When a hub motor pulls a bicycle off, its axle tries to turn backwards in the frame with 40 N m. Two of these pieces, one on the outside of each rear dropout, must stop it. The M12 axle has two upright flats 10 mm apart. The aluminium dropout holds it in a slot 10.2 mm wide that is open below, and has an M5 thread 30 mm ahead of the axle and 6 mm below it. The axle stands 17.5 mm out of the dropout, and its nut, 18 mm across flats and 10.8 mm high, must go on over this piece. A rack mount begins 28 mm behind the axle and a kickstand 55 mm ahead. Twenty a year, in rain and road salt.

With the load shared, each arm holds 20 N m. The screw is 30.6 mm from the axle, so it sees 20/0.0306 = 654 N. Beside the axle's hole the arm is about 24 mm wide, and 4 mm of thickness keeps bending there near 40 MPa. It also leaves the nut its full thread.

The hole is 10.15 mm across the flats, closer than the dropout's slot, so with its screw tight the arm bears before the softer aluminium does. Stainless 304 stands up to salt without a coating that the nut would crush, but not to the edges of the flats. Each flat is 6.6 mm high and bears on half of that, so 20 N m presses with 20,000/(4 × 3.3²) = 459 MPa on average, and 304 yields at about 210 MPa. In 304 the axle would dent the hole until the aluminium dropout took part of the load. So the arm is of stainless 17-4PH, aged at 550 °C after cutting (H1025): it yields at about 1000 MPa, over twice that pressure, needs no coating either, and 4 mm of it is enough.

The hole is closed all round. The dropout's slot is open below, so the arm also keeps the wheel in if a nut works loose. The outline is two circles, of 13 and 8 mm radius, joined by tangents: the larger backs the whole nut, the smaller the screw's head. A laser cuts it flat in one go, and one shape fits both sides.

CAD program (CadQuery, mm):

```python
"""Torque arm: stainless 17-4PH, aged to H1025 after cutting."""

import math
import cadquery as cq

CLEAR = {3: 3.4, 4: 4.5, 5: 5.5, 6: 6.6, 8: 9.0}
TORQUE_EYE = (-30, -6)
TORQUE_ARM_T = 4
AXLE_D = 12
AXLE_FLATS = 10


def sin(angle):
    return math.sin(math.radians(angle))


def cos(angle):
    return math.cos(math.radians(angle))


def polar(radius, angle, z=0):
    return cq.Vector(radius * cos(angle), radius * sin(angle), z)


def belt(first, first_r, second, second_r):
    """Two circles and the tangents between them."""
    first, second = cq.Vector(first), cq.Vector(second)
    run = second - first
    heading, spread = math.degrees(math.atan2(run.y, run.x)), math.degrees(math.acos((first_r - second_r) / run.Length))
    a, d = (first + polar(first_r, heading + s * spread) for s in (1, -1))
    b, c = (second + polar(second_r, heading + s * spread) for s in (1, -1))
    return (
        cq.Workplane("XY")
        .moveTo(a.x, a.y)
        .threePointArc(first - polar(first_r, heading), d)
        .lineTo(c.x, c.y)
        .threePointArc(second + polar(second_r, heading), b)
        .close()
    )


axle = (
    cq.Workplane("XY")
    .circle(AXLE_D / 2 + 0.1)
    .extrude(TORQUE_ARM_T)
    .intersect(
        cq.Workplane("XY").box(AXLE_FLATS + 0.15, 2 * AXLE_D, TORQUE_ARM_T, centered=(True, True, False))
    )
)

arm = (
    belt((0, 0), 13, TORQUE_EYE, 8)
    .extrude(TORQUE_ARM_T)
    .cut(axle)
    .faces(">Z")
    .workplane(origin=(0, 0, TORQUE_ARM_T))
    .pushPoints([TORQUE_EYE])
    .hole(CLEAR[5])
)

result = arm
```
